A floor robot's right wheel hangs on a swinging gearcase. This part closes the case and takes the suspension spring's pull. Datum: swing axis x = y = 0; z outward from the motor's face; wheel axle at x = 52.5.

- Case rim at z = 11.5, round gear spaces of radius 11.5 (swing axis), 10, 10, 12.5 (pins) and 13.1 (axle).
- 2 mm steel pins at (10.2, -6.4), (21.2, -0.5), (36.5, -3.7), ending at z = 14.9, need outer support. Their gears end at z = 9.1, 13.3, 13.3.
- The axle gear's 7 mm acetal hub turns out to z = 15.8; its end stays reachable.
- Case pillars for 2.2 mm screws: (57, 16.6), (33, 12.8), (22, -15.3).
- Spring hook: 10.7 N toward +x at (-5.6, -26.4, 13).
- A fixed slot 22.5 from the axis stops the swing on flanks 7 mm apart.
- Room: z = 17, but 15.1 in the slot, and under the chassis' rim (y above 0) 16.5 at x = 5 falling to 13 at x = -16.
- 100,000 a year.

The lid has to hold three pins, let an acetal hub turn in it, and carry a spring. I mould it in nylon, which runs well against acetal. The roof is 1.7 mm thick. From it, 4 mm bosses reach down to 0.2 mm above each gear, with 1.98 mm holes that grip the pins and so also locate the lid on the case. A 7.3 mm hole passes the axle gear's hub and leaves its end open to a screwdriver.

The spring's lever is part of the lid: 3 mm thick and 7 mm wide, with a 2.2 mm eye. Its root widens to 12 mm. Where it narrows to 7, the spring bends it by 10.7 x 8.5 = 91 N mm, which is under 4 MPa. The same flanks meet the stops.

Toward the swing axis the outside falls from z = 16 to 12.8 to stay under the rim there, and the roof thins to 1.3 mm. Three ears take the screws, with their heads sunk 2 mm. Everything draws straight from the seam, so the mould needs no slide.

The model, in CadQuery:

```python
"""Right arm lid."""

import math
import cadquery as cq

THIN = 1.5
DRAFT, RIB_DRAFT = 1, 0.6
GAP = 0.2  # between a boss and its gear
LEAD = 0.3  # lead-in of a small bore
CLEAR = 2.5
ARM_L = 52.5
ARM_SEAM = 11.5
ARM_W = 16
SLEEVE_D = 28
LEVER_L, LEVER_W, LEVER_ANGLE, LEVER_HOLE = 27, 7, -12, 2.2
PIN_D = 2
PINION = (0.5, 12)
FIRST = ((0.5, 36), (0.5, 14))
SECOND = ((0.5, 36), (0.6, 14))
THIRD = ((0.6, 38), (0.7, 13))
AXLE_GEAR = (0.7, 34)
CASE_ROOF = 14.3
FIRST_W = (2.5, 5.4, 9.1)
SECOND_W = (5.8, 8.7, 13.3)
THIRD_W = (2.8, 9.3, 13.3)
ARM_TRAIN_ANGLES = (-32, 28)
ARM_SCREWS = [(57, 16.6), (33, 12.8), (22, -15.3)]
WHEEL_MOTOR_HOLES = 17


def polar(r, angle, at=(0, 0)):
    return at[0] + r * math.cos(math.radians(angle)), at[1] + r * math.sin(math.radians(angle))


def tan(angle):
    return math.tan(math.radians(angle))


def disc(r, at, z0, z1, draft=DRAFT):
    """A round block, r in radius at z0; it narrows toward z1 by draft."""
    h = abs(z1 - z0)
    return cq.Workplane(obj=cq.Solid.makeCone(r, r - h * tan(draft), h, cq.Vector(*at, z0), cq.Vector(0, 0, z1 - z0)))


def peg(at, d, root, tip, draft=RIB_DRAFT):
    """A round post, d across at its tip."""
    return disc(d / 2 + abs(tip - root) * tan(draft), at, root, tip, draft)


def bore(at, d, mouth, floor, lead=LEAD):
    """A straight hole, upward, with a lead-in at its mouth."""
    r = d / 2
    profile = [(0, mouth - 0.1), (r + lead, mouth - 0.1), (r + lead, mouth), (r, mouth + lead), (r, floor), (0, floor)]
    return cq.Workplane("XZ").polyline(profile).close().revolve(360, (0, 0), (0, 1)).translate((*at, 0))


def centres(a, b):
    return a[0] * (a[1] + b[1]) / 2


def tip_r(gear):
    return gear[0] * (gear[1] / 2 + 1)


def arm_train():
    first = polar(centres(*ARM_STAGES[0]), ARM_TRAIN_ANGLES[0])
    second = polar(centres(*ARM_STAGES[1]), ARM_TRAIN_ANGLES[1], first)
    a, b, c = centres(*ARM_STAGES[2]), centres(*ARM_STAGES[3]), math.dist(second, (ARM_L, 0))
    way = math.atan2(-second[1], ARM_L - second[0]) - math.acos((a * a + c * c - b * b) / (2 * a * c))
    return [(0, 0), first, second, polar(a, math.degrees(way), second), (ARM_L, 0)]


ARM_STAGES = [(PINION, FIRST[0]), (FIRST[1], SECOND[0]), (SECOND[1], THIRD[0]), (THIRD[1], AXLE_GEAR)]  # 54.8 : 1
ARM_SHAFTS = arm_train()


def arm_room(g, z0, z1):
    """The room that the gears need, grown by g."""
    radii = [WHEEL_MOTOR_HOLES / 2 + 3, *(tip_r(driven) + 0.5 for _, driven in ARM_STAGES)]
    room = cq.Workplane("XY", origin=(ARM_L / 2, -1, z0)).rect(ARM_L, 16 + 2 * g).extrude(z1 - z0, taper=DRAFT)
    for r, at in zip(radii, ARM_SHAFTS):
        room = room.union(disc(r + g, at, z0, z1))
    return room


def arm_shell(z0, z1, pivot_r):
    """The outside of the case or the lid, from their seam."""
    shell = arm_room(THIN, z0, z1).union(disc(pivot_r, (0, 0), z0, z1))
    for at, x in zip(ARM_SCREWS, (ARM_L, 35, 22)):
        angle = math.degrees(math.atan2(-at[1], x - at[0]))
        ear = (
            cq.Workplane("XY", origin=(*polar(1.5, angle, at), z0))
            .slot2D(3 + 5.2, 5.2, angle)
            .extrude(z1 - z0, taper=DRAFT)
        )
        shell = shell.union(ear)
    return shell


def arm_lid_slope(d):
    """The lid falls away toward the pivot, to pass under the chassis' rim."""
    return (
        cq.Workplane("XZ")
        .polyline([(5, ARM_W - d), (-16, ARM_W - 3.6 - d), (-16, ARM_W + 1), (8, ARM_W + 1)])
        .close()
        .extrude(30, both=True)
    )


LEVER_EYE = polar(LEVER_L, LEVER_ANGLE - 90)

first, second, third, axle = ARM_SHAFTS[1:]
seats = [(first, FIRST_W[2]), (second, SECOND_W[2]), (third, THIRD_W[2])]

lid = arm_shell(ARM_SEAM, ARM_W, SLEEVE_D / 2 - 0.5).cut(arm_lid_slope(0))

# the spring's lever, which also stops the arm
half = LEVER_W / 2
neck = -11.5 - 7 * (6 - half) / (6.1 - half)  # where the flared root meets the bar
lever = (
    cq.Workplane("XY", origin=(0, 0, ARM_SEAM))
    .moveTo(-6, -11.5)
    .lineTo(6, -11.5)
    .lineTo(half, neck)
    .lineTo(half, -LEVER_L)
    .threePointArc((0, -LEVER_L - half), (-half, -LEVER_L))
    .lineTo(-half, neck)
    .close()
    .extrude(3)
    .rotate((0, 0, 0), (0, 0, 1), LEVER_ANGLE)
)
lid = lid.union(lever)

lid = lid.cut(arm_room(0, ARM_SEAM - 1, CASE_ROOF).cut(arm_lid_slope(THIN - 0.2)))

for at, end in seats:
    lid = lid.union(peg(at, 4, CASE_ROOF + 0.5, end + GAP))
for at, end in seats:
    lid = lid.cut(bore(at, PIN_D - 0.02, end + GAP, ARM_W - 0.9))
lid = lid.cut(bore(axle, 7.3, CASE_ROOF, ARM_W + 1))
lid = lid.cut(cq.Workplane("XY", origin=(*LEVER_EYE, 5)).circle(LEVER_HOLE / 2).extrude(ARM_W - 5))

lid = lid.cut(cq.Workplane("XY", origin=(0, 0, 5)).pushPoints(ARM_SCREWS).circle(CLEAR / 2).extrude(ARM_W - 4))
for at in ARM_SCREWS:
    lid = lid.cut(disc(3.4, at, ARM_W + 1, ARM_W - 2, 3))

result = lid
```
